On a loader's carriage, an upright servo drive turns a pinion that runs in a rack below, and this part holds the drive's reducer. The reducer has a pilot 60 mm across and 3 high and four M6 threads on a 70 mm circle; the pinion's 40 mm hub passes down through the part, and the teeth work 43 mm below the reducer's face with up to 3 kN along the rack when the carriage hits its end stop. From the drive's axis, the carriage has M6 threads at 47 mm across the rack and 30 along it, both ways, round a 72 mm hole; neighbours leave 59 mm across and 42 along. The drive must shift 1 mm either way across the rack to set the mesh; 120 a year.

The plate has to locate the reducer exactly and still move on the carriage. A bore of 60 H7, 3.5 mm deep, takes the pilot, and a 46 mm hole lets the hub through with 3 mm to spare all round. Four slots, each 2 mm longer than a clearance hole, give the shift of 1 mm either way.

The reducer's screws come from below. Their heads are sunk 6.4 mm, so the plate lies flat on the carriage, and 12 mm of thickness leaves 5.6 under them. Once set, friction holds the mesh: four M6 at about 8 kN and a friction of 0.12 give 3.8 kN. That is ample for the drive's own push, but the 3 kN of a crash also twists the plate and may use all of it, so the mesh is checked after one.

At 112 × 82 mm it fits between its neighbours. It is milled from 6061 plate in two set-ups, since pilot and heads lie on opposite faces.

The model, in build123d:

```python
"""Motor plate."""

import math
from dataclasses import dataclass
from build123d import *

Z = Vector(0, 0, 1)
CUT = Mode.SUBTRACT
CLEARANCE = {3: 3.4, 4: 4.5, 5: 5.5, 6: 6.6, 8: 9}
COUNTERBORE = {3: 6.5, 4: 8, 5: 10, 6: 11, 8: 14}
LEAD_IN, LARGEST_DRILL, DRILL_POINT = 0.5, 10, 0.3


@dataclass(frozen=True)
class Reducer:
    """A planetary reducer with the usual round output flange, and the servo flange that it takes."""

    size: float
    length: float
    pilot: float
    circle: float
    screw: int
    shaft: float
    reach: float
    key: float
    key_top: float
    motor_pilot: float
    motor_circle: float
    motor_screw: int
    motor_shaft: float
    ratio: int = 10

    @property
    def ring_gear(self):
        return 0.72 * self.size

    @property
    def sun(self):
        return self.ring_gear / (self.ratio - 1)


FRAME_80 = Reducer(80, 95, 60, 70, 6, 20, 40, 6, 12.5, 70, 90, 5, 19)
PILOT_H = 3
MOTOR_PLATE_W, MOTOR_PLATE_D, MOTOR_PLATE_T, MOTOR_PLATE_SCREWS = 112, 82, 12, (47, 30)
MESH_SLOT = 2
HUB_WAY = 46


@dataclass
class Holes:
    """Like holes, drilled from the face that looks along `way`."""

    at: list
    way: Vector
    d: float
    depth: float
    blind: bool = False
    pitch: float = 0
    thread: float = 0
    sink_d: float = 0
    sink: float = 0
    cone: float = 0
    fit: bool = False


def both(size):
    return (-size, size)


def grid(*axes):
    xs, ys, zs = (a if hasattr(a, "__iter__") else (a,) for a in axes)
    return [Vector(x, y, z) for x in xs for y in ys for z in zs]


def square(circle, middle=0):
    """The two coordinates that four holes on a circle take."""
    return [middle + v for v in both(circle / math.sqrt(8))]


def frame(at, z_dir, x_dir=None):
    return Plane(origin=at, x_dir=x_dir, z_dir=z_dir).location


def clear(at, way, m, depth, sink=0):
    """Clearance holes, with a counterbore `sink` deep."""
    return Holes(at, way, CLEARANCE[m], depth, sink_d=COUNTERBORE[m] if sink else 0, sink=sink)


def flush(at, way, m, depth):
    return clear(at, way, m, depth, m + 0.4)


def drill(table):
    """Cuts a table of holes into the part that is being built."""
    for h in table.values():
        r, root = h.d / 2, (h.d - h.pitch) / 2
        if h.sink:
            mouth = [(h.sink_d / 2, 0), (h.sink_d / 2, -h.sink), (r, -h.sink)]
        else:
            mouth = [(h.cone / 2, 0), (r, r - h.cone / 2)] if h.cone else [(r, 0)]
        end = [(r, -h.thread), (root, -h.thread), (root, -h.depth)] if 0 < h.thread < h.depth else [(r, -h.depth)]
        tip = DRILL_POINT * h.d if h.blind and not h.pitch and h.d <= LARGEST_DRILL else 0
        with Locations(*(frame(p, h.way) for p in h.at)):
            add(Solid.revolve(half_section([(0, 0), *mouth, *end, (0, -h.depth - tip)]), 360, Axis.Z), mode=CUT)


def seat(at, way, d, depth, blind=True):
    """A bore of H7 with a lead-in."""
    return Holes(at, way, d, depth, blind=blind, cone=d + 2 * LEAD_IN, fit=True)


def polygon(points, plane=Plane.XY):
    return Face(Wire.make_polygon([plane.from_local_coords(p) for p in points]))


def half_section(points):
    """Points (radius, z), to revolve about z."""
    return polygon(points, Plane.XZ)


MOTOR_PLATE_SLOTS = clear(grid(*map(both, MOTOR_PLATE_SCREWS), MOTOR_PLATE_T), Z, 6, MOTOR_PLATE_T)
MOTOR_PLATE_HOLES = {
    "hub way": Holes(grid(0, 0, MOTOR_PLATE_T), Z, HUB_WAY, MOTOR_PLATE_T),
    "pilot": seat(grid(0, 0, MOTOR_PLATE_T), Z, FRAME_80.pilot, PILOT_H + 0.5),
    "reducer": flush(grid(square(FRAME_80.circle), square(FRAME_80.circle), 0), -Z, FRAME_80.screw, MOTOR_PLATE_T),
}

with BuildPart() as plate:
    with BuildSketch():
        RectangleRounded(MOTOR_PLATE_W, MOTOR_PLATE_D, 6)
        with Locations(*grid(*map(both, MOTOR_PLATE_SCREWS), 0)):  # slots set the mesh
            SlotCenterToCenter(MESH_SLOT, MOTOR_PLATE_SLOTS.d, mode=CUT)
    extrude(amount=MOTOR_PLATE_T)
    drill(MOTOR_PLATE_HOLES)

result = plate.part
```
